A drone's battery lid is held shut by two disc magnets, 10 mm round and 3 mm thick. One sits in a fixed lip, 0.2 mm below its face. This part holds the other under the lid and meets the lip when the lid closes. 100 a year.

- Datum: the fixed magnet's centre on the lip's level upper face.
- The lid's underside is about 7.5 mm above it. It slopes down by some 9° toward the side and rises by about as much toward the hinge.
- The hinge is 227 mm behind.
- The lip reaches 6.5 mm from the datum toward the hinge and 8 mm toward the side. A hollow for the finger begins 9 mm inward of the datum, and the lid's front edge is 7 mm ahead of it.
- The lid is 2 mm ABS, and its outside must stay smooth.
- The magnets are brittle and must not strike each other when the lid is dropped.
- Damp and crop spray can reach it.

With no screws allowed through the lid, the piece is bonded on, so its top has to follow the lid's double slope closely. It leaves 0.05 mm there for adhesive. Its underside is level and lands on the lip, which also sets the height of the shut lid.

The block is 13 × 20 mm, large enough to bond well around a 10 mm magnet. The pocket is 10.2 mm wide and 3.2 mm deep, and the magnet is glued in 0.2 mm below the surface. With the same recess in the lip, the magnets stay 0.4 mm apart. The plastic takes the blow, yet the pull remains strong. Above the pocket about 3 mm or more of material is left.

A hundred small blocks with a sloping top are quickest to print from PA12 powder, several at a time. The nylon stands damp and repeated knocks.

CAD program (CadQuery, mm):

```python
"""Lid striker. The brief's datum lies at (-280, 25, 775); x points to the hinge, y to the side and z up."""

import cadquery as cq

PLATE = 2.28  # stock sheet
BELLY = 563  # underside of the bottom plate
BAY = 56  # between the plates
FLOOR = BELLY + PLATE
CEILING = FLOOR + BAY
DECK = CEILING + PLATE


def both_sides(half):
    """A closed outline from its half, given from one end of the centre line to the other."""
    return [*half, *((-u, v) for u, v in half[::-1] if u), half[0]]


LID_T = 2
CANOPY_BACK, NOSE_JOINT = -45, -290  # the nose is a piece of its own
CANOPY_ROWS = [(CANOPY_BACK, 803, (82, 797), (152, 694), (143, 667)),
               (-127, 802, (87, 794), (152, 693), (143, 667)),
               (-208, 797, (96, 785), (151, 691), (143, 667)),
               (NOSE_JOINT, 787, (108, 770), (149, 689), (143, 667))]
MAGNET_X, MAGNET_Y, MAGNET_BOSS, MAGNET_SEAT, LIP_TOP = -280, 25, 6.5, 3.2, 775


def canopy_half(row, inset):
    """Corners of a station's half section from the crown down, inset from the skin."""
    _, crown, top, wide, waist = row
    line = [cq.Vector(*p) for p in ((-top[0], top[1]), (0, crown), top, wide, waist, (waist[0], DECK - 5), (0, DECK - 5))]
    inward = [cq.Vector(b.y - a.y, a.x - b.x).normalized() for a, b in zip(line, line[1:])]
    return [(p + (m + n) * (inset / (1 + m.dot(n)))).toTuple()[:2] for p, m, n in zip(line[1:], inward, inward[1:])]


def canopy_body(inset=0):
    """The solid form whose top is the lid's outside, moved in by inset; at LID_T its top is the lid's underside."""
    sections = []
    for row in CANOPY_ROWS:
        (_, crown), *half = canopy_half(row, inset)
        section = (
            cq.Sketch()
            .polygon(both_sides([(0, crown), *half]))
            .vertices(cq.selectors.BoxSelector((-200, 740, -1), (200, 900, 1)))
            .fillet(10 - inset)
            .reset()
        )
        sections.append(section.moved(cq.Location(cq.Vector(0, 0, row[0]))))
    return cq.Workplane("YZ").placeSketch(*sections).loft()


seat = cq.Workplane("XY", origin=(MAGNET_X, MAGNET_Y, LIP_TOP)).circle(10.2 / 2).extrude(MAGNET_SEAT)

striker = (
    cq.Workplane("XY", origin=(MAGNET_X, MAGNET_Y, LIP_TOP))
    .center(0, 2)
    .rect(2 * MAGNET_BOSS, 20)
    .extrude(800 - LIP_TOP)
    .intersect(canopy_body(LID_T + 0.05))
    .cut(seat)
)

result = striker
```
